Where a cross member meets a table leg at a right angle, a corner bracket has to stiffen the joint against 23 N m that tries to open and close the corner. It beds on the leg's flat inside face and on the member's edge, which has a flat 16 mm wide; both have an 8.1 mm hole, 16 mm deep, 35 mm from the corner, for dowels 8 mm thick and 30 mm long. The table stands outdoors in salt air, people's feet will knock the bracket, and 1,200 are needed a year.

Teak offcuts are big enough for this, profiled on the router. The bracket is 16 mm thick to match the flat, and runs 66 mm along each neighbour, well past the dowels, for glue area.

With the grain along one side, the other arm would break off across short grain. So the piece is laid out at 45° in its board, and the grain runs from tip to tip.

The dowel holes are 8.1 mm wide and 16 mm deep, which with the holes opposite leaves 2 mm for glue. If the dowels alone took the 23 N m at 35 mm, each would see 660 N, just under 2 MPa on its glued surface. The throat is full enough to leave at least 5 mm of wood over each hole.

The tips are rounded to 18 mm, for the feet that knock them, and the hollow to 30 mm, which a router cutter follows easily.

The model, in CadQuery:

```python
"""Knee."""

import cadquery as cq

KNEE_L, KNEE_T, KNEE_TIP, KNEE_THROAT = 66, 16, 16, 24
KNEE_LOBE_R, KNEE_HOLLOW_R = 18, 30
DOWEL_AT = 35
DOWEL_HOLE, DOWEL_DEPTH = 8.1, 16
BIAS = 45  # a knee lies aslant in its board, so that the grain runs from tip to tip

lobes, throat = [(KNEE_L, KNEE_TIP), (KNEE_TIP, KNEE_L)], (KNEE_THROAT, KNEE_THROAT)

knee = (
    cq.Workplane("XY")
    .polyline([(0, 0), (KNEE_L, 0), lobes[0], throat, lobes[1], (0, KNEE_L)])
    .close()
    .extrude(KNEE_T / 2, both=True)
)
for corner, radius in [(lobes[0], KNEE_LOBE_R), (lobes[1], KNEE_LOBE_R), (throat, KNEE_HOLLOW_R)]:
    knee = knee.edges("|Z").edges(cq.selectors.NearestToPointSelector((*corner, 0))).fillet(radius)

knee = (
    knee.copyWorkplane(cq.Workplane("XZ", origin=(DOWEL_AT, 0, 0)))
    .hole(DOWEL_HOLE, DOWEL_DEPTH)
    .copyWorkplane(cq.Workplane("ZY", origin=(0, DOWEL_AT, 0)))
    .hole(DOWEL_HOLE, DOWEL_DEPTH)
)

result = knee.rotate((0, 0, 0), (0, 0, 1), BIAS)
```
